A floor squeegee's front rubber blade, 3 mm thick, is clamped to a curved casting, and this part does the clamping. The casting's face is an arc of 416 mm radius. The blade lies on its hollow side, so the clamped surface has a radius of 413 mm. Heights are from the blade's lower edge. The casting's face runs from 14 to 36; beyond 262 mm from the middle it ends at 26, because a guide roller turns just above, with a gap of 0.2 mm. M4 threads lie at height 20, at 50, 135 and 256 mm either side of the middle. The blade ends about 279 mm out. Both blades together may drag with 350 N, and the rubber must not slip or gape between screws. It works in dirty water and detergent, and staff take it off to change blades. Quantity: 1,000 a year.

The strap has to press evenly along a curve and survive being taken off many times. I laser-cut it from 1.5 mm 304 sheet, roll it to the blade's radius and coat it black. Rolled to shape, it lies on the rubber all along and does not rely on the screws to bend it.

It runs from height 14 to 35, so it covers the casting's face but stays 1 mm under its top. From 259 mm outwards it steps down to height 25, to pass 1.2 mm under the guide roller. Level with the casting's face, at height 26, it would be too close: the gap would be 0.2 mm, and the strap can ride up 0.25 mm on its screws and would rub the roller.

Six 4.5 mm holes match the threads. The longest stretch between screws is about 138 mm, near the ends, and there the strap is still 21 mm high all the way. The outermost screws sit just inside the step. The strap ends with the blade, so no rubber is left unclamped at the tips.

The model, in build123d:

```python
"""Front strap. The blade's lower edge is at z = 30, so every z is 30 more than the height above that edge."""

import math
from build123d import *

LIFT = 30
WIPER_FRONT = (165, 285, 52)
BLADE_T, STRAP_T = 3, 1.5
WIPER_Z = dict(edge=LIFT, body=44, tip=56, channel=65, eave=66, top=72)
WIPER_STEP_X = 262
STRIP_SHORT = 8  # blades and straps end so far short of the tips
DOWN = (Align.CENTER, Align.CENTER, Align.MAX)
Z = Vector(0, 0, 1)
CLEARANCE = {3: 3.4, 4: 4.5, 5: 5.5, 6: 6.6, 8: 9}


def sunk(places, depth):
    return [p * Pos(0, 0, -depth) for p in places]


def holes(places, d, depth, above=1):
    with Locations(*sunk(places, -above)):
        Cylinder(d / 2, depth + above, align=DOWN, mode=Mode.SUBTRACT)


def blade_arc(arc):
    """The centre in y, the radius and the half angle of a blade's face."""
    middle, x, y = arc
    r = (x ** 2 + (middle - y) ** 2) / (2 * (middle - y))
    return middle - r, r, math.asin(x / r)


def on_arc(arc, angle, grow=0):
    centre, r, _ = blade_arc(arc)
    return Vector((r + grow) * math.sin(angle), centre + (r + grow) * math.cos(angle))


def between_arcs(rear, front, rear_grow, front_grow, reach=None):
    """The outline between two arcs, out to their tips or to x = reach."""
    ends = []
    for arc, grow in ((rear, rear_grow), (front, front_grow)):
        _, r, angle = blade_arc(arc)
        angle = math.asin(reach / r) if reach else angle
        ends.append([on_arc(arc, a, grow) for a in (angle, 0, -angle)])
    return Wire([Edge.make_three_point_arc(*ends[0]), Edge.make_line(ends[0][2], ends[1][2]), Edge.make_three_point_arc(*ends[1][::-1]), Edge.make_line(ends[1][0], ends[0][0])])


def blade_screws(arc, way, places):
    r = blade_arc(arc)[1]
    return [Plane(on_arc(arc, a, way * (BLADE_T + STRAP_T)) + Z * 50, x_dir=Z, z_dir=Vector(math.sin(a), math.cos(a)) * way).location for x in places for a in (-math.asin(x / r), math.asin(x / r))]


FRONT_BLADE_SCREWS = blade_screws(WIPER_FRONT, -1, (50, 135, 256))
FRONT_STRAP = (WIPER_FRONT, -BLADE_T, -BLADE_T - STRAP_T, WIPER_Z["body"], WIPER_Z["eave"] - 1, FRONT_BLADE_SCREWS)
STRIP_STEP_X = WIPER_STEP_X - 3


def strip_angle(arc):
    """Half the angle that a blade or strap covers."""
    _, r, half = blade_arc(arc)
    return half - STRIP_SHORT / r


def curved_strip(arc, near, far, low, top, screws):
    """A blade or its strap, stepped down at the tips. A strap stays as far under the casting's top there as in the middle, clear of the guide roller."""
    with BuildPart() as strip:
        for reach, high in ((on_arc(arc, strip_angle(arc)).X, WIPER_Z["tip"] + top - WIPER_Z["eave"]), (STRIP_STEP_X, top)):
            extrude(Pos(0, 0, low) * Face(between_arcs(arc, arc, max(near, far), min(near, far), reach)), amount=high - low, dir=Z)
        holes(screws, CLEARANCE[4], 6)
    return strip.part


result = curved_strip(*FRONT_STRAP)
```
